Water pressure on the lid of a dry case is led past a computer to the floor by two supports. This is one of them. Datum: the middle of its length, on the plywood board below.

- It holds up a loose deck 55 mm above the board.
- The deck brings 425 N down at each end, 107.5 mm from the middle.
- The case is 225 mm long inside. Battery and circuit boards leave a lane 26 mm wide.
- Wiring, with leads up to 3 mm thick, must cross the lane in bundles at several places.
- It is fixed to the board by 2.9 mm screws with 5.5 mm heads, 76 mm apart, reached only from above.
- A compass works close by.
- Damp air, 0 to 45 °C.
- Two a year.

The compass rules out ordinary steel, and the narrow lane rules out a thick wooden wall with large openings. A channel of 2 mm stainless 316, cut by laser and bent, is 22 mm wide and stands by itself.

The top is 224 mm long, to reach under both loads; the foot is 170 mm. Three windows, 28 mm high with 8 mm corners, pass the wires. The middle one is 60 mm long and the outer two 44 mm. They leave posts 18 mm wide at the ends, right under the loads, and 20 mm wide between the windows.

Direct stress in an end post is only 425 / (18 × 2) = 12 MPa. Bending round the windows governs, since the ends overhang the foot. I estimate 155 to 176 MPa there, against a yield of 205 MPa, and this is still to be tested.

Holes of 7 mm in the top flange let a screwdriver through to the three foot screws.

The part in OpenSCAD (millimetres):

```openscad
// Steel brace. A channel along x, open to +y, of a steel that leaves the compass alone. The driver reaches the screws of its foot through its top flange.

$fn = 96;

BRACE_T = 2;
BRACE_H = 55;
BRACE_L = 224;
BRACE_FLANGE = 21;
BRACE_FOOT_L = 170;
BRACE_SCREW_Y = 14.5;
BRACE_FOOT_SCREWS = [-76, 0, 76];
DRIVER_HOLE = 7;
BRACE_WINDOWS = [[-72, 44], [0, 60], [72, 44]];  // middle and length; the posts at the two ends carry the deck's load
BRACE_WINDOW_H = 28;
BRACE_WINDOW_R = 8;

t = BRACE_T;
eps = 0.01;

function arc(centre, r, from, to, steps = 24) =
    [for (i = [0:steps]) let (a = from + (to - from) * i / steps) centre + r * [cos(a), sin(a)]];

// A bent flange along x, its outer face on z = 0; the inside radius is one thickness.
module folded(length) {
    root = 2.2 * t;
    centre = [1.5 * t, 2 * t];
    rotate([90, 0, 90])
        linear_extrude(length, center = true)
            polygon(concat(
                [[-t / 2, root]],
                arc(centre, 2 * t, 180, 270),
                [[BRACE_FLANGE, 0], [BRACE_FLANGE, t]],
                arc(centre, t, 270, 180),
                [[t / 2, root]]
            ));
}

module rounded_rectangle(length, height, r) {
    offset(r = r)
        square([length - 2 * r, height - 2 * r], center = true);
}

// In (x, z): the web between its two bends. Above the curve of the case's floor it reaches from wall to wall.
module brace_web() {
    difference() {
        union() {
            translate([-BRACE_FOOT_L / 2, 2 * t])
                square([BRACE_FOOT_L, BRACE_H - 4 * t]);
            translate([-BRACE_L / 2, 3 * t])
                square([BRACE_L, BRACE_H - 5 * t]);
        }
        for (w = BRACE_WINDOWS)
            translate([w[0], BRACE_H / 2])
                rounded_rectangle(w[1], BRACE_WINDOW_H, BRACE_WINDOW_R);
    }
}

difference() {
    union() {
        rotate([90, 0, 0])
            linear_extrude(t, center = true)
                brace_web();
        folded(BRACE_FOOT_L);
        translate([0, 0, BRACE_H])
            mirror([0, 0, 1])
                folded(BRACE_L);
    }
    for (x = BRACE_FOOT_SCREWS)
        translate([x, BRACE_SCREW_Y, 0]) {
            translate([0, 0, -eps])
                cylinder(d = 3.4, h = t + 2 * eps);
            translate([0, 0, BRACE_H - t - eps])
                cylinder(d = DRIVER_HOLE, h = t + 2 * eps);
        }
}
```
